A pool robot's trolley has two parallel floor rails. This member ties them together beside the uprights, where the rails are bent most.

- Rails: round 6063 aluminium tube, 25 mm in diameter, axes 416 mm apart and level with each other. They may not be drilled or cut here.
- An upright stands 30 mm outside each rail. Lifting the loaded trolley, 30 kg, by its handle puts 147 N into each upright, or 294 N in a jolt; the offset tries to roll each rail.
- It must not stand above or below the rails.
- Everything on the rails must be in place before they are aged and coated.
- Poolside splash and cleaning agents.
- 2,500 a year.

The jolt rolls each rail with 294 N × 30 mm = 8.8 N·m, and this member takes it in bending. A 20 × 2 mm tube has a section modulus of 464 mm³, so it sees 19 MPa. That is low even for welded 6063.

At 20 mm it is slimmer than the rails, so it stays within their height and leaves room for a weld all round. It is cut 399 mm long, and each end is notched to a 25 mm round that wraps the rail. The rails stay whole. The notch also sets the spacing while the frame is tacked, and the tube's upper and lower edges stop about 1 mm off the rail, where the weld fills in.

The weld all round shuts the tube at both ends against the whole rails. Without a vent, the hot air inside blows out through the last of the bead and leaves a pinhole. So the tube has a 3 mm hole through its lower wall at mid-length, left open so that it also drains. The hole's edge sees about 3 × 19 = 57 MPa in a jolt, which aged 6063 bears easily away from the welds.

The alloy matches the rails, so it welds and ages with them. Sawing, notching and drilling stock tube needs no tooling beyond a jig.

The model, in build123d:

```python
"""Cross tube. Notched to fit between the rails, which stay whole where they are bent most."""

import math
from build123d import *

TUBE_WALL = 2
RAIL_X = 208
RAIL_D = 25
CROSS_D = 20
CROSS_END = 199.5
VENT_D = 3  # lets the hot air out while the ends are welded shut
CUT = Mode.SUBTRACT
XZ = Plane((0, 0, 0), (1, 0, 0), (0, -1, 0))  # its z is -y
YZ = Plane.YZ


def tan(degrees):
    return math.tan(math.radians(degrees))


def peg(d, z0, z1, draft=0, at=(0, 0), on=Plane.XY):
    """A round boss or hole of diameter d at z0 that narrows by draft toward z1."""
    foot, high = Plane(on.from_local_coords((*at, z0)), on.x_dir, on.z_dir * math.copysign(1, z1 - z0)), abs(z1 - z0)
    return Solid.make_cone(d / 2, d / 2 - tan(draft) * high, high, foot) if draft else Solid.make_cylinder(d / 2, high, foot)


def pegs(places, d, z0, z1, draft=0, on=Plane.XY):
    return [peg(d, z0, z1, draft, at, on) for at in places]


def straight_tube(d, wall, z0, z1, on=Plane.XY):
    return peg(d, z0, z1, on=on) - peg(d - 2 * wall, z0, z1, on=on)


with BuildPart() as tube:
    add(straight_tube(CROSS_D, TUBE_WALL, -CROSS_END, CROSS_END, YZ))
    add(pegs([(x, 0) for x in (-RAIL_X, RAIL_X)], RAIL_D, -20, 20, on=XZ), mode=CUT)
    add(peg(VENT_D, 0, -CROSS_D), mode=CUT)  # through the lower wall only

result = tube.part
```
